- Lifts a guided air cylinder to the height at which it pushes straight on a row of test probes.
- The probes' axis lies 48 mm above a 12 mm base plate. The cylinder's axis lies 18 mm above its own underside, which is 77 mm long and 83 mm wide.
- Four M5 screws pass down through the cylinder into the base, on a pattern of 24 mm lengthwise by 34 mm across.
- Cylinder and base each have two 6 mm dowel holes, 60 mm apart across the stroke and midway along the body.
- Push: 188 N along the cylinder's axis, at every test.
- Clean, dry, indoors. Ten a year.

If the cylinder pushed off the probes' axis, its guide rods would carry a tilting moment at every stroke. The riser is therefore 48 − 18 = 30 mm high, and that height is the dimension to hold: it is milled from the top, then faced to size.

A solid 6061-T6 block with the cylinder's own outline, 77 × 83 mm, supports the whole underside. A folded bracket would be lighter, but would flex under a push that sits 48 mm above the base.

The four screw holes are plain 5.5 mm clearance, as long screws clamp cylinder, riser and base in one stack. The push tips the stack with 188 × 48 = 9 N·m, which costs the most loaded screws about 70 N each.

Two reamed 6 mm holes run right through, so one long dowel on each side lines up all three parts. The dowels already stand in the base when the riser goes on, so they enter it from below, and the lead-ins drawn on top are at the wrong end. As the holes are symmetrical, the riser must be fitted the other way up, with its lead-ins toward the base. The upright corners are rounded to 3 mm.

The part in CadQuery (millimetres):

```python
"""Slide riser. It stands on the base plate's top, z = 0. x runs along the stroke from the back of the unit under test, so the riser's middle lies at x = -127.3."""

import cadquery as cq

CLEAR = {3: 3.4, 4: 4.5, 5: 5.5, 6: 6.6, 8: 9, 12: 13.5}  # clearance holes
LEAD_IN = 0.5  # chamfer at the mouth of a seat
CORNER = 3
SHROUD = 10
WORK_H = 48
CONTACT_STROKE = 30
DOWEL_D = 6
SLIDE_BODY = 77
SLIDE_NOSE = 16
SLIDE_W = 83
SLIDE_H = 36
SLIDE_HOLES = (24, 34)
SLIDE_DOWEL_Y = 30
SLIDE_RISER_H = WORK_H - SLIDE_H / 2  # the cylinder pushes on the axis of the probes
CARRIER_T = 20
BLOCK_T = 11.8
BLOCK_GAP = 1
BLOCK_X = -SHROUD - BLOCK_GAP - CONTACT_STROKE - BLOCK_T
CARRIER_X = BLOCK_X - CARRIER_T
SLIDE_X = CARRIER_X - SLIDE_NOSE - SLIDE_BODY
SLIDE_MIDDLE = SLIDE_X + SLIDE_BODY / 2

result = (
    cq.Workplane("XY", origin=(SLIDE_MIDDLE, 0, 0))
    .rect(SLIDE_BODY, SLIDE_W)
    .extrude(SLIDE_RISER_H)
    .edges("|Z")
    .fillet(CORNER)
    .faces(">Z")
    .workplane()
    .rarray(*SLIDE_HOLES, 2, 2)
    .hole(CLEAR[5])
    .faces(">Z")
    .workplane()
    .pushPoints([(0, -SLIDE_DOWEL_Y), (0, SLIDE_DOWEL_Y)])
    .cskHole(DOWEL_D, DOWEL_D + 2 * LEAD_IN, 90)
)
```
